A bomb disposal robot of about 56 kg runs on two of these belts, over streets and up 45° stairs. Each goes round two wheels, 630 mm apart, of 150 mm diameter and 54 mm width. Both edges of a wheel have 16 pockets, 10.5 mm wide across the rim, 8 mm deep, 19 mm long at the mouth and 13 mm at the floor; the two edges are half a pitch out of step. Inside the loop, a 29.6 mm roller and a 26 mm skid bear on the middle of the belt. An endless aramid cord sleeve, 1,740 mm round, 56.5 mm wide and 0.9 mm thick, is bought to take the pull. The drive peaks at 35 N·m a side. 100 belts a year.

The cord sleeve's 1,740 mm make 58 pitches of 30 mm, so wheels and belt stay in step. I press and cure the belt in natural rubber round the sleeve, in a two-part mould. A hundred a year pay for that tool, and there is no joint to open on a stair.

The band is 58 mm wide and 5 mm thick, with the cords 1.4 mm above its inner face. Inside, lugs 12 mm wide run along both edges and leave 34 mm free for roller and skid. The rows are half a pitch apart, as the pockets are. Each lug is 14 mm long at its root, 8 mm at its tip and 7 mm high, so it enters its pocket with 2.5 mm to spare at either end.

At 35 N·m the belt pulls 458 N. One lug alone would see 2.7 MPa in shear, too much for rubber with a shear modulus of about 1 MPa: it would fold over and leave its pocket. But the belt lies round half the wheel, with eight lugs of each row in their pockets. Shared evenly among these 16 it is 0.17 MPa, as long as the roller keeps the belt taut.

Outside, a 9 mm cleat at every pitch hooks over stair noses. It tapers from 13 to 6 mm, to shed mud. The mould opens along the belt's width, so the cleats leave it endwise.

CAD program (build123d, mm):

```python
"""Track belt."""

from functools import cache
from math import asin, cos, degrees, pi, radians, sin, tan
from build123d import *

BELT_PITCH = 30
WHEEL_TEETH, TIP_TEETH = 16, 9
PITCH_R, TIP_PITCH_R = (n * BELT_PITCH / (2 * pi) for n in (WHEEL_TEETH, TIP_TEETH))
CORD, CARCASS = 1.4, 5  # pitch line over the inner face
CORD_T, CORD_EDGE = 0.9, 1.5  # the layer of cords on the pitch line, and the rubber beyond it
CLEAT = (13, 6, 9)
LUG = (14, 8, 7)
TRACK_PITCHES = 58
WHEELBASE = (TRACK_PITCHES - WHEEL_TEETH) // 2 * BELT_PITCH
TRACK_W = 58
TRACK_LUG = 12
TILT = 5.2
CUT = Mode.SUBTRACT
X, Y, Z = Vector(1, 0, 0), Vector(0, 1, 0), Vector(0, 0, 1)


def polar(r, angle):
    return r * cos(radians(angle)), r * sin(radians(angle))


def outline(*points):
    """A polygon (u, v); a third number rounds that corner."""
    bends = []
    for k, (u, v, *radius) in enumerate(points):
        here, r = Vector(u, v), sum(radius)
        back, ahead = ((Vector(*points[(k + step) % len(points)][:2]) - here).normalized() for step in (-1, 1))
        half = radians(back.get_angle(ahead)) / 2
        bends.append([here + back * r / tan(half), here + (back + ahead).normalized() * r * (1 / sin(half) - 1), here + ahead * r / tan(half)] if r else [here])
    with BuildSketch() as shape:
        with BuildLine():
            for bend, following in zip(bends, bends[1:] + bends[:1]):
                if len(bend) == 3:
                    ThreePointArc(*bend)
                Line(bend[-1], following[0])
        make_face()
    return shape.sketch


def prism(sketch, axis, start, end, mode=Mode.ADD):
    """Extrudes a sketch along X, Y or Z; it is drawn in (y, z), (x, z) or (x, y)."""
    plane = Plane.YZ if axis is X else Plane.XZ if axis is Y else Plane.XY
    extrude(Pos(axis * min(start, end)) * (plane * sketch), amount=abs(end - start), dir=axis, mode=mode)


def belt_teeth(far_r, span, phase):
    """Place (x, y, outward angle) of each cleat on the pitch line, the first at that angle on the wheel at the origin; the other wheel lies along +x."""
    slant = asin((PITCH_R - far_r) / span)
    near_arc, straight, far_arc = PITCH_R * (pi + 2 * slant), span * cos(slant), far_r * (pi - 2 * slant)
    length, lower, upper = near_arc + far_arc + 2 * straight, 270 + degrees(slant), 90 - degrees(slant)
    count, teeth = round(length / BELT_PITCH), []
    for k in range(count):
        s = (radians(phase - upper) * PITCH_R + k * length / count) % length
        if s < near_arc:
            x, r, angle, run = 0, PITCH_R, upper + degrees(s / PITCH_R), 0
        elif s < near_arc + straight:
            x, r, angle, run = 0, PITCH_R, lower, s - near_arc
        elif s < near_arc + straight + far_arc:
            x, r, angle, run = span, far_r, lower + degrees((s - near_arc - straight) / far_r), 0
        else:
            x, r, angle, run = span, far_r, upper, s - near_arc - straight - far_arc
        (u, v), (du, dv) = polar(r, angle), polar(run, angle + 90)
        teeth.append((x + u + du, v + dv, angle))
    return teeth


TRACK_PHASE = 270 - TILT


def belt_loop(far_r, span, grow):
    """The area inside the belt, out to grow beyond its pitch line."""
    angle = 90 - degrees(asin((PITCH_R - far_r) / span))
    (x0, y0), (x1, y1) = polar(PITCH_R + grow, angle), polar(far_r + grow, angle)
    with BuildSketch() as loop:
        with BuildLine():
            ThreePointArc((x0, y0), (-PITCH_R - grow, 0), (x0, -y0))
            Line((x0, -y0), (span + x1, -y1))
            ThreePointArc((span + x1, -y1), (span + far_r + grow, 0), (span + x1, y1))
            Line((span + x1, y1), (x0, y0))
        make_face()
    return loop.sketch


def tooth(size, start, way, sunk=1):
    """A cleat or lug that rises along x from start, sunk a little into what carries it."""
    root, tip, height = size
    foot = root / 2 + sunk * (root - tip) / 2 / height
    return outline((start - way * sunk, -foot), (start + way * height, -tip / 2), (start + way * height, tip / 2), (start - way * sunk, foot))


def belt(far_r, span, phase, width, lug):
    places = lambda ahead: [Location((x, y), a) for x, y, a in belt_teeth(far_r, span, phase + ahead)]
    with BuildPart() as part:
        with BuildSketch() as band:
            add(belt_loop(far_r, span, CARCASS - CORD))
            add(belt_loop(far_r, span, -CORD), mode=CUT)
            with Locations(*places(0)):
                add(tooth(CLEAT, CARCASS - CORD, 1))
        extrude(amount=width / 2, both=True)
        for side, ahead in ((1, 0), (-1, 180 / WHEEL_TEETH)):  # the two rows of lugs are half a pitch apart, to leave the mould
            with BuildSketch(mode=Mode.PRIVATE) as lugs:
                with Locations(*places(ahead)):
                    add(tooth(LUG, -CORD, -1))
            prism(lugs.sketch, Z, side * width / 2, side * (width / 2 - lug))
        add(cords(far_r, span, width), mode=CUT)
    return part.part


def cords(far_r, span, width):
    """Wound endless, to the belt's pitch length; the mould holds the layer by one edge."""
    with BuildPart() as layer:
        prism(belt_loop(far_r, span, CORD_T / 2) - belt_loop(far_r, span, -CORD_T / 2), Z, -width / 2, width / 2 - CORD_EDGE)
    return layer.part


@cache
def make_track_belt():
    return belt(PITCH_R, WHEELBASE, TRACK_PHASE, TRACK_W, TRACK_LUG)


result = make_track_belt()
```
